Our grease pump leaves the factory with two of its three element ports unused. Each needs a closure that a mechanic can take out years later, when a further pumping circuit is added. At two per pump that makes 4,000 a year.

The port is in a housing of glass-filled nylon. From its outer face inward it has a seal bore of 24 mm, 9.5 mm deep, with a small chamfer at the mouth. An M22 x 1.5 thread follows and runs on to the grease bowl, about 22 mm below the face. The O-ring is a 20.5 x 2. The face around the port is 32 mm across.

Behind the closure is grease from a vented tank, standing roughly 0.4 m above the port. Line pressure never reaches it. Outside there is mud, and the jet of a pressure washer, from -20 to 60 °C.

This plug holds back little more than the weight of the grease, about 900 x 9.81 x 0.4 = 3.5 kPa, so sealing and easy removal decide its shape.

The O-ring seals against the wall of the port's bore. Its groove has a root of 20.8 mm, leaving 1.6 mm for the 2 mm cord, which is squeezed by 20%. That squeeze doesn't depend on tightening, so the nylon thread needs no high preload. The land beside the groove is 23.8 mm, 0.1 mm clear of the bore on each side.

I turn the plug from 27 mm hexagon bar in free-cutting steel. The bar brings the spanner flats with it, and 11.5 mm of it is left as a head that stops on the port's face. The head's outer end is chamfered. Below the land a relief 3.15 mm wide lets the threading tool run out, and a 1.2 mm chamfer leads the thread in. Zinc protects the steel from mud and washing. The plug is solid and 36 mm long.

The model, in build123d:

```python
"""Port plug. z = 0 is its inner end, at the thread; z points outward, and the port's outer face is at z = 24.5."""

from math import cos, radians, sin, sqrt
from build123d import *

ADD, CUT = Mode.ADD, Mode.SUBTRACT
M22F = (22, 1.5)
PORT_SEAL_D = 24
HOLDER_AF = 27
HOLDER_HEX = 24.5
PORT_PLUG_L = 36
SEAL_GROOVE = (18, 2.65, 20.8)  # start, width, root


def outline(points, plane=Plane.XY):
    """A closed face; a third number rounds that corner."""
    face = Face(Wire.make_polygon([p[:2] for p in points]))
    for x, y, *radius in points:
        if radius:
            face = face.fillet_2d(radius[0], [face.vertices().sort_by_distance((x, y, 0))[0]])
    return plane * face


def revolved(points):
    return Solid.revolve(outline(points, Plane.XZ), 360, Axis.Z)


def turn(points, plane=Plane.XY, mode=ADD):
    """Revolves (r, z) points about the z of a plane, or of each plane in a list."""
    add([p * revolved(points) for p in (plane if isinstance(plane, list) else [plane])], mode=mode)


def prism(face, way, mode=ADD):
    add(Solid.extrude(face, way), mode=mode)


def hexagon(flats, start, end, plane=Plane.XY, mode=ADD):
    corners = [(flats / sqrt(3) * cos(radians(a)), flats / sqrt(3) * sin(radians(a))) for a in range(0, 360, 60)]
    prism(outline(corners, plane.offset(start)), plane.z_dir * (end - start), mode)


def groove(start, width, root, outside=50):
    turn([(root / 2, start), (outside / 2, start), (outside / 2, start + width), (root / 2, start + width)], mode=CUT)


PORT_THREAD, LAND_D = (0, 12.85), PORT_SEAL_D - 0.2
PORT_RELIEF, PORT_LEAD = (PORT_THREAD[1], 3.15, 19.6), 1.2
LAND_AT, HEX_CHAMFER = PORT_RELIEF[0] + PORT_RELIEF[1], [(HOLDER_AF - 1, 0), (HOLDER_AF + 5, 1.7)]


def port_end(hexagon_to):
    turn([(0, 0), (M22F[0] / 2 - PORT_LEAD, 0), (M22F[0] / 2, PORT_LEAD), (M22F[0] / 2, LAND_AT), (LAND_D / 2, LAND_AT), (LAND_D / 2, HOLDER_HEX), (0, HOLDER_HEX)])
    hexagon(HOLDER_AF, HOLDER_HEX, hexagon_to)
    groove(*PORT_RELIEF)
    groove(*SEAL_GROOVE)


with BuildPart() as plug:
    port_end(PORT_PLUG_L)
    turn([*[(d / 2, PORT_PLUG_L - z) for d, z in HEX_CHAMFER], (HEX_CHAMFER[1][0] / 2, PORT_PLUG_L)], mode=CUT)

result = plug.part
```
